We're after a two-step gear for the middle of a reduction that turns a wiping disc. It idles on a fixed 3 mm pin and runs in grease, both ways.

Heights are from its lower face. Its small end drives a 51-tooth gear, 23.8 mm from the pin, that lies between 0.6 and 5.1 mm; the ratio is 3:1. Its large end is driven by a 17-tooth pinion, 22.75 mm from the pin, whose free teeth lie between 5.4 and 11.6 mm; that ratio is 48:17. All teeth are module 0.7 with a 20 degree pressure angle.

At a stall the small end carries 140 N and the large end 50 N. The gear runs on a bronze bush, 6.02 mm outside and 10 mm long, pressed in flush with the lower face. The gearbox leaves 10.4 mm between its faces on the pin. Make 100,000 a year.

The ratios fix 17 and 48 teeth. The 17-tooth end decides the material: 140 N on 4.5 mm of shared face gives about 150 MPa at the root, so I use sintered steel and harden it. Both steps are pressed as one piece, which needs no joint between pinion and wheel.

The pinion is 5.6 mm wide and covers its mate with 0.5 mm or more to spare at each side. The wheel is 3.5 mm wide, since it carries only 50 N. Together they stand 9.1 mm high, so the 10 mm bush projects 0.9 mm at the top and takes the end contact.

The 6 mm bore is ground after hardening, because the bush's fit depends on it. At the tooth roots 2 mm of steel remains round it. A chamfer on the wheel's side leads the bush in. Eight 5.5 mm holes lighten the wheel and leave a rim of 2.2 mm under its teeth.

The model, in CadQuery:

```python
"""Middle gear. Its bush is pressed in from above, down to the anvil that the pinion stands on."""

import math
import cadquery as cq

MODULE = 0.7
PINION_TEETH = 17
MIDDLE_TEETH = 48
BACKLASH = 0.12
MIDDLE_PINION_W = 5.6
MIDDLE_W = 3.5
MIDDLE_HOLE_R = 11
MIDDLE_HOLE_D = 5.5
BUSH_SEAT = 6


def tan(degrees):
    return math.tan(math.radians(degrees))


def polar(r, degrees):
    return r * math.cos(math.radians(degrees)), r * math.sin(math.radians(degrees))


def gear_outline(teeth, z, backlash=BACKLASH):
    """20 degree involute teeth, the first on +X."""
    pitch = MODULE * teeth / 2
    base, root, tip = pitch * math.cos(math.radians(20)), pitch - 1.25 * MODULE, pitch + MODULE

    def half_tooth(r):
        roll = math.acos(min(base / r, 1))
        return math.degrees((math.pi * MODULE - backlash) / (4 * pitch) + tan(20) - math.radians(20) - math.tan(roll) + roll)

    foot = max(root + 0.25 * MODULE, base)
    middle = (foot + tip) / 2
    wheel = cq.Workplane("XY", origin=(0, 0, z)).moveTo(*polar(foot, -half_tooth(foot)))
    for k in range(teeth):
        at, ahead = k * 360 / teeth, (k + 1) * 360 / teeth
        wheel = (
            wheel.threePointArc(polar(middle, at - half_tooth(middle)), polar(tip, at - half_tooth(tip)))
            .lineTo(*polar(tip, at + half_tooth(tip)))
            .threePointArc(polar(middle, at + half_tooth(middle)), polar(foot, at + half_tooth(foot)))
            .lineTo(*polar(root, at + half_tooth(foot)))
            .lineTo(*polar(root, ahead - half_tooth(foot)))
            .lineTo(*polar(foot, ahead - half_tooth(foot)))
        )
    return wheel.close()


bore = BUSH_SEAT

top = MIDDLE_PINION_W + MIDDLE_W
pinion = gear_outline(PINION_TEETH, 0).extrude(MIDDLE_PINION_W)
wheel = (
    gear_outline(MIDDLE_TEETH, MIDDLE_PINION_W)
    .extrude(MIDDLE_W)
    .faces(">Z")
    .workplane(origin=(0, 0, top))
    .polarArray(MIDDLE_HOLE_R, 0, 360, 8)
    .hole(MIDDLE_HOLE_D)
)

result = (
    pinion.union(wheel)
    .faces(">Z")
    .workplane(origin=(0, 0, top))
    .hole(bore)
)
```
